A glowing band crosses the door of a delivery robot at waist height, with a name badge in its middle.

Datum: middle of the band on the door's centre line, in mm.

- Door: 328 wide. At this height its outside is upright and curved in plan to 1,214 radius. The neighbouring skins are 2 thick and flush.
- Behind: one row of LEDs in a channel 22 high. Above and below it are ribs 8 thick, for bonding.
- Badge: opaque, 80 x 38, six-sided, glued on the front. A lit rim should show round it.
- Hinge axis: 13 beyond the left edge and 14.4 behind the front face there. The door swings outward past a fixed jamb, flush with it and 2.5 from its edge. Keep at least 1 clear while it swings.
- Wiped daily.
- 200 a year.

At this height the door curves only one way, so a flat strip can simply be bent; no mould is needed, only a plain curved former. I laser cut 2 mm opal acrylic and bend it hot to 1,214 mm radius. Over 328 mm that is 11 mm of bow. Opal sheet hides the separate LEDs and matches the skins' thickness.

The band is 28 mm high, which gives 3 mm of bonding on each rib beside the 22 mm channel. In the middle, over a length of 90 mm, it widens to a height of about 53, following the badge's shape so that a rim shows all round. The corners where rim meets band have 6 mm radii, because sharp inner corners start cracks in acrylic.

As drawn, the ribs behind that rim are straight and leave most of it dark. The lit channel ends 11 mm above and below the middle, the badge reaches about 19, and the ribs block the light between; only the rim's two ends glow. So I ask the ribs' designer to cut the front of both ribs back 10 mm over the middle 90 mm, which must be done before the band is made. From the LEDs, 16 mm behind the band, light bound for the rim's outer edge, 26 mm from the middle, leaves the channel 16 x (1 - 11/26) = 9.2 mm behind the band. The cut clears that, so the LEDs will then shine on the whole rim, though at a slant and so more faintly than on the band. The 3 mm of bonding is then left only on either side of the cut, over about 100 mm of each rib; across the 90 mm between, the glued badge stiffens the band.

The left edge decides the swing. Its square back corner would turn on 17.9 mm radius, past a jamb corner at 17.5: only 0.4 mm. A 1.5 mm bevel at 45 degrees, routed on the back, opens that to about 1.5 mm and leaves 0.5 mm of edge at the front.

The part in build123d (millimetres):

```python
"""Door light, in the robot's coordinates: z is the height above the ground and the front is -y. The middle of the band's front face lies at (0, -192, 724)."""

import functools
import math
from build123d import *

FRONT = (0, -1, 0)
DOOR_WALL = 2
SEAM = 40
DRAFT, PAST = 2, 8  # lean of the flanks at the seam; how far the forms run on past it
SKIN = {
    "cabinet": [
        (385, 241, 233, 135, 38, 31, 226, 130, 33, 26),
        (406, 241, 233, 135, 38, 31, 226, 130, 33, 26),
        (470, 229, 214, 78, 24, 21, 206, 92, 19, 20),
        (540, 217, 200, 40, 14, 14, 191, 60, 9, 15),
        (620, 206, 193, 21, 9, 8, 185, 36, 4, 10),
        (695, 200, 192, 19, 8, 6, 185, 30, 4, 8),
        (755, 200, 192, 19, 8, 6, 185, 30, 4, 8),
        (850, 206, 192, 22, 8, 7, 185, 27, 4, 6),
        (935, 212, 192, 26, 8, 8, 185, 24, 4, 4),
        (1030, 212, 192, 26, 8, 8, 185, 24, 4, 4),
    ],
    "skirt": [
        (80, 264, 300, 50, 25, 20, 294, 60, 20, 20),
        (108, 264, 300, 50, 25, 20, 294, 60, 20, 20),
        (150, 261, 289, 60, 26, 21, 288, 68, 22, 21),
        (210, 256, 266, 86, 29, 24, 275, 85, 25, 23),
        (270, 251, 251, 114, 34, 28, 257, 110, 29, 25),
        (345, 245, 243, 135, 38, 31, 237, 130, 33, 26),
        (360, 242, 240, 132, 38, 31, 233, 127, 33, 26),
        (370, 235, 233, 125, 38, 31, 226, 120, 33, 26),
        (374, 230, 228, 120, 38, 31, 221, 115, 33, 26),
    ],
}
DOOR_EDGE = [(0, 431), (93, 431), (164, 442), (164, 943), (72, 966), (57, 947), (0, 955)]
HINGE_BEVEL = 1.5
WAIST = 724
WAIST_H = 28
BADGE_RIM = [(0, 28), (47, 13), (47, -13), (0, -28)]
PANEL_Y = -161


def symmetric(half, radius, grow=0):
    """An outline from its right half, with round corners."""
    with BuildSketch() as outline:
        Polygon(*half, *[(-x, y) for x, y in half[-2:0:-1]], align=None)
        fillet([v for v in outline.vertices() if abs(v.X) > 1], radius)
        fillet([v for v in outline.vertices() if abs(v.X) < 1 and abs(v.Y - half[0][1]) + abs(half[0][1] - half[1][1]) > 1e-6
                and abs(v.Y - half[-1][1]) + abs(half[-1][1] - half[-2][1]) > 1e-6], 8 * radius)
        if grow:
            offset(amount=grow)
    return outline.sketch


def through_front(outline, mode, side=-1):
    """An outline in x and z, carried through the front half, or the rear."""
    extrude(Plane.XZ * outline, amount=400, dir=(0, side, 0), mode=mode)


def stations(size, side, past=PAST, draft=DRAFT):
    """Ends and middles of the five tangent arcs of half a plan: flank, corner, end, corner, flank."""
    half, reach, corner, nose, flank = size
    a, b, d = (math.radians(v) for v in (nose, flank, draft))
    across, along = half - corner * (math.cos(b) - math.sin(a)), reach - side * SEAM + past - corner * (math.cos(a) - math.sin(b))
    rise, run = math.sin(b) - math.sin(d), math.cos(d) - math.cos(b)
    det = math.sin(a) * rise - run * (1 - math.cos(a))
    end, wing = (across * rise - along * run) / det, (along * math.sin(a) - across * (1 - math.cos(a))) / det
    x, y, turn, points = 0, reach, 0, [(0, side * reach)]
    for radius, to in ((end, nose), (corner, (nose + 90 - flank) / 2), (corner, 90 - flank), (wing, 90 - (flank + draft) / 2), (wing, 90 - draft)):
        to = math.radians(to)
        x, y, turn = x + radius * (math.sin(to) - math.sin(turn)), y + radius * (math.cos(to) - math.cos(turn)), to
        points.append((x, side * y))
    return [(-x, y) for x, y in points[:0:-1]] + points


def arcs(points):
    with BuildSketch() as outline:
        with BuildLine():
            for k in range(0, len(points) - 1, 2):
                ThreePointArc(*points[k:k + 3])
            if math.dist(points[0], points[-1]) > 1:
                Line(points[-1], points[0])
        make_face()
    return outline.sketch


def row_at(name, z, side, inset=0):
    """A half's sizes at any height, on curves that pass through the rows and never overshoot them."""
    rows = [r[:6] if side < 0 else r[:2] + r[6:] for r in SKIN[name]]
    rates = [[(v - u) / (b[0] - a[0]) for u, v in zip(a, b)] for a, b in zip(rows, rows[1:])]
    slopes = [rates[0], *([2 * p * q / (p + q) if p * q > 0 else 0 for p, q in zip(a, b)] for a, b in zip(rates, rates[1:])), rates[-1]]
    k = min(sum(r[0] <= z for r in rows), len(rows) - 1) - 1
    h = rows[k + 1][0] - rows[k][0]
    t, ends = (z - rows[k][0]) / h, list(zip(rows[k], rows[k + 1], slopes[k], slopes[k + 1]))[1:]
    half, reach, corner, nose, flank = ((1 + 2 * t) * (1 - t) ** 2 * a + t * (1 - t) ** 2 * h * p + t * t * (3 - 2 * t) * b + t * t * (t - 1) * h * q for a, b, p, q in ends)
    lean = [math.hypot(1, 6 * t * (1 - t) * (b - a) / h + (1 - t) * (1 - 3 * t) * p + t * (3 * t - 2) * q) for a, b, p, q in ends[:2]]
    return half - inset * lean[0], reach - inset * lean[1], corner - inset * min(lean), nose, flank


def half_plan(name, z, side, inset=0):
    return arcs(stations(row_at(name, z, side, inset), side))


@functools.cache
def body(name, side, inset=0):
    """The solid inside the front (-1) or rear (1) half of a skin."""
    rows = SKIN[name]
    levels = [a[0] + (b[0] - a[0]) * k / 3 for a, b in zip(rows, rows[1:]) for k in range(3)] + [rows[-1][0]]
    with BuildPart() as solid:
        loft([Pos(0, 0, z) * half_plan(name, z, side, inset) for z in levels])
    return solid.part


def on_skin(at, way, side, inset=0):
    """Where a line meets the cabinet's skin, and the outward normal there."""
    point, normal = max(body("cabinet", side, inset).find_intersection_points(Axis(at, way)), key=lambda hit: hit[0].dot(Vector(way)))
    return point, normal


def front_radius(z):
    (x, y), reach = stations(row_at("cabinet", z, -1), -1)[6], row_at("cabinet", z, -1)[1]
    return (x * x + (reach + y) ** 2) / (2 * (reach + y))


def bent_to_front(z, outside, t):
    """Keeps of the piece in hand a layer of the cylinder that the cabinet's front is at this height."""
    radius = front_radius(z)
    with Locations((0, radius - row_at("cabinet", z, -1)[1], z)):
        Cylinder(radius + outside, 200, mode=Mode.INTERSECT)
        Cylinder(radius + outside - t, 200, mode=Mode.SUBTRACT)


def door_light_outline(grow=0):
    with BuildSketch() as outline:
        with Locations((0, WAIST)):
            Rectangle(2 * DOOR_EDGE[2][0] + 40 * grow, WAIST_H + 2 * grow)
            add(symmetric(BADGE_RIM[::-1], 4, grow))
        fillet([v for v in outline.vertices() if 30 < abs(v.X) < 60 and abs(abs(v.Y - WAIST) - WAIST_H / 2 - grow) < 0.01], 6)
    return outline.sketch


@functools.cache
def bevel_line():
    """Where the bevel leaves the door's hinge edge, in y and z."""
    (x, foot), (_, top) = DOOR_EDGE[2:4]
    levels = [foot + (top - foot) * k / 32 for k in range(-1, 34)]
    return [(on_skin((-x, 0, z), FRONT, -1, DOOR_WALL)[0].Y - HINGE_BEVEL, z) for z in levels]


def bevel_hinge_edge():
    """Takes the back corner off the hinge edge of the piece in hand, at 45 degrees."""
    line = bevel_line()
    with BuildSketch(Plane.YZ.offset(-DOOR_EDGE[2][0])) as behind:
        with BuildLine():
            Spline(line)
            Polyline(line[-1], (PANEL_Y, line[-1][1]), (PANEL_Y, line[0][1]), line[0])
        make_face()
    extrude(behind.sketch, amount=2 * DOOR_WALL, dir=Vector(1, 1, 0).normalized(), both=True, mode=Mode.SUBTRACT)


with BuildPart() as light:
    through_front(door_light_outline(), Mode.ADD)
    bent_to_front(WAIST, 0, DOOR_WALL)
    bevel_hinge_edge()

result = light.part
```
